In a miniature dispensing valve the moving core opens and shuts the outlet. It slides in a tube of 3 mm bore; its lower end carries a rubber disc, vulcanised in, 1.5 mm across and 1 mm thick, that presses 0.02 mm into a raised seat 0.9 mm wide, and a magnetic pole face 7.03 mm above the seat stops it after a stroke of 0.25 mm. A spring 1.55 mm outside and 1.31 mm inside pushes on its upper end with 0.1 N, a coil round the tube lifts it with about 0.3 N, and reagent at 55 kPa, which comes through a 1.8 mm hole in the middle of the pole face, must get past it from top to seat at 32 µL/s. It lives in water, detergent and ethanol; 2,400 a year.

It must be magnetic and must not rust, which points to ferritic stainless steel 430, turned and passivated.

The length follows from its neighbours: 7.03 − 0.25 + 0.02 = 6.8 mm. The upper part is 2.92 mm across, 0.04 mm clear of the tube all round. That is close enough to guide it and to waste little of the coil's pull, but the flow can't use the gap: when the valve is open, the core's end lies on the pole face and shuts it off. So liquid goes down a 0.8 mm bore, which leaves a face for the spring, and out through a 0.6 mm cross hole. Round that hole and below it the body is only 2.2 mm across, to give the liquid a way to the seat.

A plain pocket, 1.5 × 1 mm, holds the rubber flush with the end. The bore stops 0.6 mm above it.

The part weighs 0.25 g. Spring and liquid leave about 0.165 N to move it, so by its own mass alone it would open in √(2 × 0.25 mm / 660 m/s²) = 0.9 ms. But the liquid it displaces must go down the bore, at 6.2 mm² / 0.5 mm² = 12 times its speed. The 0.0024 g of liquid between top and cross hole then count as 0.0024 g × 12² = 0.35 g, and it opens in √(2 × 0.25 mm × 0.6 g / 0.165 N) = 1.3 ms or so, drag not counted.

The model, in build123d:

```python
"""Plunger."""

from build123d import *

X = Vector(1, 0, 0)
Z = Vector(0, 0, 1)
CUT = Mode.SUBTRACT
PLUNGER_L = 6.8
SEAL_D = 1.5
SEAL_T = 1
PLUNGER_PORT = (0.6, 2.1)


def outline(points):
    """A face through (x, y) or (x, y, corner radius)."""
    with BuildSketch() as sketch:
        Polygon(*[p[:2] for p in points], align=None)
        for x, y, radius in (p for p in points if len(p) == 3 and p[2]):
            fillet(sketch.vertices().sort_by_distance((x, y, 0))[0], radius)
    return sketch.sketch


def rods(places, way, d, length, mode=Mode.ADD):
    add([Solid.make_cylinder(d / 2, length, Plane(origin=p, z_dir=way)) for p in places], mode=mode)


def holes(places, way, d, depth):
    rods(places, way, d, depth, CUT)


def turned(points, mode=Mode.ADD):
    """A profile of (radius, z) revolved about z."""
    add(revolve((Plane.XZ * outline(points)).face(), Axis.Z, mode=Mode.PRIVATE), mode=mode)


def plunger_blank():
    with BuildPart() as part:
        turned([(0, 0), (1.1, 0), (1.1, 2.6), (1.46, 3), (1.46, PLUNGER_L), (0, PLUNGER_L)])
    return part.part


with BuildPart() as part:
    add(plunger_blank())
    holes([(0, 0)], Z, SEAL_D, SEAL_T)
    holes([(0, 0, PLUNGER_L)], -Z, 0.8, PLUNGER_L - 1.6)
    holes([(-1.5, 0, PLUNGER_PORT[1])], X, PLUNGER_PORT[0], 3)

result = part.part
```
